This body joins the pipes of an air pressure regulator to two 16 mm poppets on one vertical axis, passing 3,000 L/min at 1.0 MPa (proof 1.5); 10,000 a year. Below its top face lie the left inlet and right outlet (G3/8) at 22 mm, rear exhaust (G3/8) and front gauge port (Rp1/8) at 17, all opening 34 mm from the axis; the relief seat, 12 mm, facing up at 10.5; the supply seat, 13.4 mm, facing down at 27; and the joint of a 46 mm wide bottom cover at 37, with M4 screws on 30 × 23. The plate above has M4 threads on a 57 mm square, a 3 mm pin at (30, 21), a 26 × 1.5 O-ring, as below, and 12 × 1.5 rings 24.5 mm left and right for supply and outlet air; joining clamps need pockets 9.5 × 23 × 4.8 mm at inlet height, 27 mm left and right, in flanks 34 mm apart. The plate and the bottom cover guide the poppets in 13 mm bores, in 19 mm bosses that reach 5.2 and 4.7 mm into the body.

Ports on four sides and chambers from above and below suit a die casting in A380 with four slides; seats, threads and joint faces are then machined. Vacuum impregnation with resin closes the pores.

Under a 68 mm square flange the body is a cross, so the corner screws can be driven from below. Each seat is a raised land 0.3 mm wide in a 26 mm chamber, which leaves nearly 5 mm for air round the poppet. Curved pockets lead the inlet and exhaust to their chambers.

The ways are 9.5 mm, or 71 mm². Ideal choked flow needs only 3,000 / 132 = 23 mm², so there is room for losses in the turns. The outlet way runs 2.8 mm above its port's axis. On the axis it would reach 26.75 mm below the top and cut into the supply chamber, which ends at 26.

Cups 9 mm deep in the top face, with 2 mm drillings, take supply and outlet air to the plate above.

The model, in CadQuery:

```python
"""Body. Heights run up from the underside of the bottom cover, so the top face is at 44."""

import cadquery as cq
from math import radians, tan

BOTTOM_H = 7
BODY_TOP = 44
STOCK = 0.4
CAST_WALL = 3
CAST_R = 1
EDGE_R = 0.5
DRAFT = 1
CORE_DRAFT = 3
M4 = (4, 0.7, 3.3)
G38 = (16.66, 1.337, 15.25)
G18 = (9.728, 0.907, 8.6)  # ISO 7 Rp1/8, for a DIN 906 plug
M3_CLEAR, M4_CLEAR, M4_SUNK_HEAD = 3.4, 4.5, 8.96  # ISO 273, ISO 10642
CHAMBER_RING = (26, 1.5)
LINK_RING = (12, 1.5)
GLAND = 0.8
PLATE, PLATE_R, STACK_PITCH, FLANGE_T = 68, 5, 57, 4.5
PAD_W, PAD_Z, BOSS_W, BOSS_Z, SADDLE = 34, 3, 24, 10.5, 47
PORT_Z, GAUGE_Z = 22, 27
CLAMP_POCKET, CLAMP_X, CLAMP_DEPTH = (9.5, 23), 27, 4.8  # for the clamps that join modular units
PORT_THREAD, PORT_DEPTH, EXHAUST_DEPTH, GAUGE_THREAD, GAUGE_DEPTH = 12.5, 17.5, 19.5, 10, 11.5
PORT_TAPPED, PORT_MOUTH = PORT_THREAD + 2 * G38[1], 17.5  # the tap's lead goes past the full thread
KEY_PIN = (30, 21)
CHAMBER_D, SEAT_D, SEAT_LAND, SEAT_H, SEAT_FLANK = 26, 12, 0.3, 1, 0.85
SUPPLY_MOUTH = 13.4  # wider than the guide, as the exhaust seat is narrower, so that pressure shuts both poppets
SUPPLY_SEAT, EXHAUST_SEAT = 17, 33.5
KIDNEY_R, KIDNEY_W, KIDNEY_DEPTH = 10.3, 4.2, 11.5  # lead the ports to their chambers
WAY_D, OUTLET_WAY_Z, WAY_END, GAUGE_WAY_D = 9.5, 24.8, 10.3, 5
LINK_X, LINK_DEPTH, AIRWAY_D = 24.5, 9, 2  # supply air left, outlet air right
TAP_X = 20
BOTTOM_PITCH = (30, 23)
BOTTOM_THREAD = 10
BOTTOM_DRILLED = 11.5
POPPET_D = 16
SIDES = (-1, 1)


def corners(dx, dy):
    return [(i * dx / 2, j * dy / 2) for i in SIDES for j in SIDES]


STACK_SCREWS = corners(STACK_PITCH, STACK_PITCH)
BOTTOM_SCREWS = corners(*BOTTOM_PITCH)
LINKS, PORT_TAPS = ([(s * x, 0) for s in SIDES] for x in (LINK_X, TAP_X))
SEATS = [(SUPPLY_SEAT, SUPPLY_MOUTH, -1), (EXHAUST_SEAT, SEAT_D, 1)]  # as (height, mouth, the way it looks)


def slope(length, degrees):
    return length * tan(radians(degrees))


def above(z):
    return cq.Workplane("XY", origin=(0, 0, z))


def below(z):
    return cq.Workplane(cq.Plane((0, 0, z), (1, 0, 0), (0, 0, -1)))


def on(z, points, way=1):
    """Places on a level face that looks up, or down."""
    face = above(z) if way > 0 else below(z)
    return face.pushPoints([(x, way * y) for x, y in points])


def side(way, z):
    """The place at a height on a side of the stack, looking outward."""
    x, y = way
    return cq.Workplane(cq.Plane((x * PLATE / 2, y * PLATE / 2, z), (0, 0, 1), (x, y, 0)))


LEFT, RIGHT, FRONT, REAR = (-1, 0), (1, 0), (0, -1), (0, 1)
PORTS = [(LEFT, PORT_Z, PORT_DEPTH), (RIGHT, PORT_Z, PORT_DEPTH), (REAR, GAUGE_Z, EXHAUST_DEPTH)]  # inlet, outlet, exhaust


def outside(ring):
    return ring[0] + 2 * ring[1]


def at_each(places, tool):
    return places.eachpoint(lambda place: tool.moved(place), True)


def bore(places, d, depth):
    return places.circle(d / 2).extrude(-depth)


def countersink(places, d, angle=90):
    depth = d / 2 / tan(radians(angle / 2))
    return at_each(places, cq.Solid.makeCone(d / 2, 0, depth, cq.Vector(0, 0, 0), cq.Vector(0, 0, -1)))


def tapped(places, thread, length, drilled):
    return bore(places, thread[0], length).union(bore(places, thread[2], drilled))


def ring_recess(places, ring):
    return bore(places, outside(ring), GLAND * ring[1])


def cored_hole(places, d, depth):
    foot = d / 2 - slope(depth, 2)
    return at_each(places, cq.Solid.makeCone(d / 2, foot, depth, cq.Vector(0, 0, 0), cq.Vector(0, 0, -1)))


# drafted cores, each with its mouth at the origin and its rounded floor on top


def round_floor(core, radius=CAST_R):
    return core.faces(">Z").edges().fillet(radius)


def pocket_core(width, height, corner, depth, radius=CAST_R):
    outline = cq.Sketch().rect(width, height).vertices().fillet(corner)
    return round_floor(cq.Workplane().placeSketch(outline).extrude(depth, taper=CORE_DRAFT), radius)


def cup_core(d, depth, angle=CORE_DRAFT):
    return round_floor(cq.Workplane(obj=cq.Solid.makeCone(d / 2, d / 2 - slope(depth, angle), depth)))


def slot_core(length, width, depth, radius=CAST_R):
    """A slot along y."""
    r, foot, run = width / 2, width / 2 - slope(depth, CORE_DRAFT), (length - width) / 2
    end = cq.Workplane(obj=cq.Solid.makeCone(r, foot, depth, cq.Vector(0, run, 0), cq.Vector(0, 0, 1), 180))
    core = (
        cq.Workplane("XZ")
        .polyline([(-r, 0), (r, 0), (foot, depth), (-foot, depth)])
        .close()
        .extrude(run, both=True)
        .union(end)
        .union(end.rotate((0, 0, 0), (0, 0, 1), 180))
    )
    return round_floor(core, radius)


def kidney(middle, span):
    r, foot = KIDNEY_W / 2, KIDNEY_W / 2 - slope(KIDNEY_DEPTH, 2)
    end = cq.Workplane(
        obj=cq.Solid.makeCone(r, foot, KIDNEY_DEPTH, cq.Vector(KIDNEY_R, 0, 0), cq.Vector(0, 0, 1), 180)
    )
    core = (
        cq.Workplane("XZ")
        .polyline([
            (KIDNEY_R - r, 0), (KIDNEY_R + r, 0),
            (KIDNEY_R + foot, KIDNEY_DEPTH), (KIDNEY_R - foot, KIDNEY_DEPTH),
        ])
        .close()
        .revolve(span, (0, 0, 0), (0, 1, 0))
        .union(end.rotate((0, 0, 0), (0, 0, 1), span))
        .union(end.rotate((KIDNEY_R, 0, 0), (KIDNEY_R, 0, 1), 180))
    )
    return round_floor(core).rotate((0, 0, 0), (0, 0, 1), middle - span / 2)


def core_out(body, places, core):
    """Sinks a core into the body at each place, along the normal of the workplane."""
    return body.cut(at_each(places, core.val()))


def make_body_casting():
    top, half, flange_z = BODY_TOP + STOCK, PLATE / 2, BODY_TOP - FLANGE_T
    root = slope(half, DRAFT)
    # the flange, drafted for the front and rear slides
    body = (
        cq.Workplane("YZ")
        .polyline([(-half, flange_z), (0, flange_z - root), (half, flange_z), (half, top), (-half, top)])
        .close()
        .extrude(half, both=True)
        .intersect(cq.Workplane().rect(PLATE, PLATE).extrude(top).edges("|Z").fillet(PLATE_R))
    )
    # port pads
    body = body.union(above(PAD_Z).rect(PLATE, PAD_W).extrude(BOSS_Z - PAD_Z).edges("|Z").fillet(EDGE_R))
    # with the gauge and exhaust bosses
    pad, tip = PAD_W / 2, BOSS_W / 2
    neck = tip + slope(half - pad, DRAFT)
    cross = (
        above(BOSS_Z)
        .polyline([
            (half, -pad), (half, pad), (neck, pad), (tip, half), (-tip, half), (-neck, pad),
            (-half, pad), (-half, -pad), (-neck, -pad), (-tip, -half), (tip, -half), (neck, -pad),
        ])
        .close()
        .extrude(top - BOSS_Z)
    )
    cross = (
        cross.edges("|Z")
        .filter(lambda e: max(abs(e.Center().x), abs(e.Center().y)) > half - 1)
        .fillet(EDGE_R)
    )
    cross = (
        cross.edges("|Z")
        .filter(lambda e: max(abs(e.Center().x), abs(e.Center().y)) < half - 1)
        .fillet(2 * CAST_R)
    )
    body = body.union(cross)
    # saddle for the bottom cover
    foot, height = (SADDLE - STOCK) / 2, BOTTOM_H - STOCK
    crown = foot - slope(height, CORE_DRAFT)
    body = body.cut(
        cq.Workplane("XZ")
        .polyline([(-foot, 0), (foot, 0), (crown, height), (-crown, height)])
        .close()
        .extrude(half, both=True)
    )
    clamp = pocket_core(*CLAMP_POCKET, 1.2, CLAMP_DEPTH, radius=0.8)
    for s in SIDES:
        face = cq.Workplane(cq.Plane((0, s * PAD_W / 2, PORT_Z), (1, 0, 0), (0, -s, 0)))
        body = core_out(body, face.pushPoints([(-CLAMP_X, 0), (CLAMP_X, 0)]), clamp)
    # supply chamber from below and exhaust chamber from above, each round a raised seat
    for mouth, seat, d, s in ((BOTTOM_H - STOCK, SUPPLY_SEAT, SUPPLY_MOUTH, 1), (top, EXHAUST_SEAT, SEAT_D, -1)):
        floor, crest, waist = seat + s * SEAT_H, seat - s * STOCK, (SUPPLY_SEAT + EXHAUST_SEAT) / 2
        r, ring, wall = SEAT_D / 2 - STOCK, d / 2 + SEAT_LAND + STOCK + 0.1, CHAMBER_D / 2
        body = body.cut(
            cq.Workplane("XZ")
            .polyline([
                (0, mouth), (wall, mouth), (wall - slope(abs(floor - mouth), 2), floor), (ring + 0.15, floor),
                (ring, crest), (r, crest), (r - slope(abs(waist - crest), 2), waist), (0, waist),
            ])
            .close()
            .revolve(360, (0, 0, 0), (0, 1, 0))
        )
    body = core_out(body, above(SUPPLY_SEAT + SEAT_H), kidney(186, 88))
    body = core_out(body, below(EXHAUST_SEAT - SEAT_H), kidney(-80, 44))
    cup = cup_core(KIDNEY_W - 0.2, KIDNEY_DEPTH, angle=2)
    cup = cup.translate((KIDNEY_R + 0.2, 0, 0)).rotate((0, 0, 0), (0, 0, 1), 53)
    body = core_out(body, below(EXHAUST_SEAT - SEAT_H), cup)
    for way, z, depth in PORTS:
        body = body.cut(cored_hole(side(way, z), G38[2] - 2 * STOCK, depth - STOCK))
    gauge = side(FRONT, GAUGE_Z)
    body = body.cut(cored_hole(gauge, G18[2] - 2 * STOCK, GAUGE_DEPTH - STOCK))
    body = body.cut(cored_hole(gauge, GAUGE_WAY_D + 0.4, half - SEAT_D / 2 - 1.5))
    body = body.cut(cored_hole(side(RIGHT, OUTLET_WAY_Z), WAY_D + 0.2, half - SEAT_D / 2 - 1.5))
    body = body.cut(cored_hole(on(BOTTOM_H - STOCK, BOTTOM_SCREWS, -1), M4[2] - STOCK, BOTTOM_THREAD - 1))
    # cups that take supply and outlet air to the plate above
    body = core_out(body, below(top).pushPoints(LINKS), cup_core(LINK_RING[0], LINK_DEPTH + STOCK))
    # coring that keeps the walls even
    pocket, pocket_y = (BOSS_W - 2 * CAST_WALL, half - PAD_W / 2 - CAST_WALL), (half + PAD_W / 2 - CAST_WALL) / 2
    for z, way, front, rear in ((top, -1, 9, 6), (BOSS_Z, 1, 9, 5.5)):
        for s, depth in ((-1, front), (1, rear)):
            body = core_out(body, on(z, [(0, s * pocket_y)], way), pocket_core(*pocket, 2, depth))
    body = core_out(
        body,
        above(PAD_Z).rarray((PLATE + SADDLE) / 2, 1, 2, 1),
        pocket_core(5.5, PAD_W - 4 * CAST_WALL, 2, 8),
    )
    body = core_out(
        body,
        above(BOTTOM_H - STOCK).rarray(41, 1, 2, 1),
        slot_core(PAD_W - 2 * CAST_WALL, 3.4, 4.5, radius=0.8),
    )
    body = core_out(
        body,
        below(top).rarray(54, 23.5, 2, 2),
        slot_core(9.5, 5, 9.3).rotate((0, 0, 0), (0, 0, 1), 90),
    )
    body = body.cut(cored_hole(on(top, corners(31, 24)), 6.8, 20))
    body = body.cut(cored_hole(on(top - 8, [(s * 6.5, -19.2) for s in SIDES]), 3.6, 14))
    return body


body = make_body_casting()
body = body.cut(above(BODY_TOP).rect(PLATE + 2, PLATE + 2).extrude(2 * STOCK))
body = body.cut(cq.Workplane().rect(SADDLE, PAD_W + 2).extrude(BOTTOM_H))
for z, seat, way in ((BODY_TOP, EXHAUST_SEAT, 1), (BOTTOM_H, SUPPLY_SEAT, -1)):
    chamber = on(z, [(0, 0)], way)
    body = body.cut(ring_recess(chamber, CHAMBER_RING))
    body = body.cut(bore(chamber, POPPET_D, abs(z - seat)))
body = body.cut(cq.Workplane().circle(SEAT_D / 2).extrude(BODY_TOP))
body = body.cut(countersink(on(SUPPLY_SEAT, [(0, 0)], -1), SUPPLY_MOUTH, 60))
for seat, d, way in SEATS:  # the outer flank of each land is cut too
    land = d / 2 + SEAT_LAND
    body = body.cut(
        cq.Workplane("XZ")
        .polyline([(land, seat), (land + SEAT_FLANK, seat - way * SEAT_FLANK), (land + 2 * SEAT_FLANK, seat)])
        .close()
        .revolve(360, (0, 0, 0), (0, 1, 0))
    )
for way, z, depth in PORTS:
    port = side(way, z)
    body = body.cut(tapped(port, G38, PORT_TAPPED, depth))
    body = body.cut(countersink(port, PORT_MOUTH))
for way, z in ((LEFT, PORT_Z), (REAR, GAUGE_Z)):
    body = body.cut(bore(side(way, z), WAY_D, PLATE / 2 - WAY_END))
body = body.cut(bore(side(RIGHT, OUTLET_WAY_Z), WAY_D, PLATE / 2 - 2))
gauge = side(FRONT, GAUGE_Z)
body = body.cut(tapped(gauge, G18, GAUGE_THREAD, GAUGE_DEPTH))
body = body.cut(countersink(gauge, G18[0] + 1))
body = body.cut(bore(gauge, GAUGE_WAY_D, PLATE / 2 - 4))
body = body.cut(ring_recess(on(BODY_TOP, LINKS), LINK_RING))
body = body.cut(bore(on(BODY_TOP - LINK_DEPTH + CAST_R, PORT_TAPS), AIRWAY_D, BODY_TOP - LINK_DEPTH - PORT_Z))
body = body.cut(bore(on(BODY_TOP, STACK_SCREWS), M4_CLEAR, FLANGE_T + 1))
body = body.cut(countersink(on(BODY_TOP - FLANGE_T - 0.5, STACK_SCREWS, -1), M4_SUNK_HEAD + 1))
body = body.cut(bore(on(BODY_TOP, [KEY_PIN]), M3_CLEAR, FLANGE_T + 1))
body = body.cut(tapped(on(BOTTOM_H, BOTTOM_SCREWS, -1), M4, BOTTOM_THREAD, BOTTOM_DRILLED))

result = body
```
